Twelve of these links, in two runs of six, make up most of a bracelet's chain and together must span about 95 mm pulled taut. Each hangs crosswise in neighbours of 2.5 mm wire and must rock freely about both cross axes. The long links that end the runs measure 8.4 mm over bright flats on their outer sides, cut with the whole chain stretched straight, and the short ones should take the same cutter setting. The last one also hangs in a hook's eye, 3.7 mm inside and shut to a gap of 0.8 mm, and must not slip out. The pull is 50 N with no lasting set; the chain is worn on skin, with under 0.05 % lead and no nickel. At 36,000 a year, seconds of bench time count.

A span of 95 mm over twelve links sets the inside length at 7.9 mm. That holds two 2.5 mm neighbours with 2.9 mm to spare for rocking.

I use 2.5 mm half-hard brass wire, the same as the neighbours. It is bent to a U, threaded, closed and pulse-welded at one end. The ends have a 3.5 mm centre-line radius and the sides bulge gently at 7.5 mm, which gives an oval 5.25 mm wide inside.

Uncut, the oval would be 10.25 mm wide. Flats at 8.4 mm match the long links' cutter setting and leave 1.58 mm of wire at the middle of each side, twice the gap in the hook's eye. The 3.3 mm² left there carries 25 N of direct pull at 8 MPa.

The end works harder: at most 25 N × 3.9 mm = 97 N·mm, or 63 MPa, about 85 with the curve. Even brass softened by the weld bears 110.

CAD program (CadQuery, mm):

```python
"""Short link."""

from math import cos, radians, sin
import cadquery as cq

LINK_WIRE = 2.5
LINK_FLATS = 8.4  # width over the two cut flats
SHORT_END_R, SHORT_SIDE_R, SHORT_SIDE_ARC = 3.5, 7.5, 50


def half_link():
    """The centre line of half a link, from its whole end to its seam."""
    side = radians(SHORT_SIDE_ARC / 2)
    end = radians(90 - SHORT_SIDE_ARC / 2)
    end_x = (SHORT_SIDE_R - SHORT_END_R) * sin(side)
    mid_x = end_x + SHORT_END_R * cos(end / 2)
    mid_y = SHORT_END_R * sin(end / 2)
    joint_x, joint_y = SHORT_SIDE_R * sin(side), SHORT_END_R * cos(side)
    top = SHORT_SIDE_R - (SHORT_SIDE_R - SHORT_END_R) * cos(side)
    return (
        cq.Workplane("XY")
        .moveTo(end_x + SHORT_END_R, 0)
        .threePointArc((mid_x, mid_y), (joint_x, joint_y))
        .threePointArc((0, top), (-joint_x, joint_y))
        .threePointArc((-mid_x, mid_y), (-end_x - SHORT_END_R, 0))
    )


def make_link():
    """Wire with a flat on each outer side, cut when the chain is closed."""
    length = 2 * (SHORT_END_R + (SHORT_SIDE_R - SHORT_END_R) * sin(radians(SHORT_SIDE_ARC / 2)))
    start = cq.Plane(origin=(length / 2, 0, 0), xDir=(1, 0, 0), normal=(0, 1, 0))
    return (
        cq.Workplane(start)
        .circle(LINK_WIRE / 2)
        .sweep(half_link())
        .intersect(cq.Workplane("XY").box(2 * length, LINK_FLATS, 2 * LINK_WIRE))
        .mirror("XZ", union=True)  # the seam at -x is welded as the link is closed
    )


result = make_link()
```
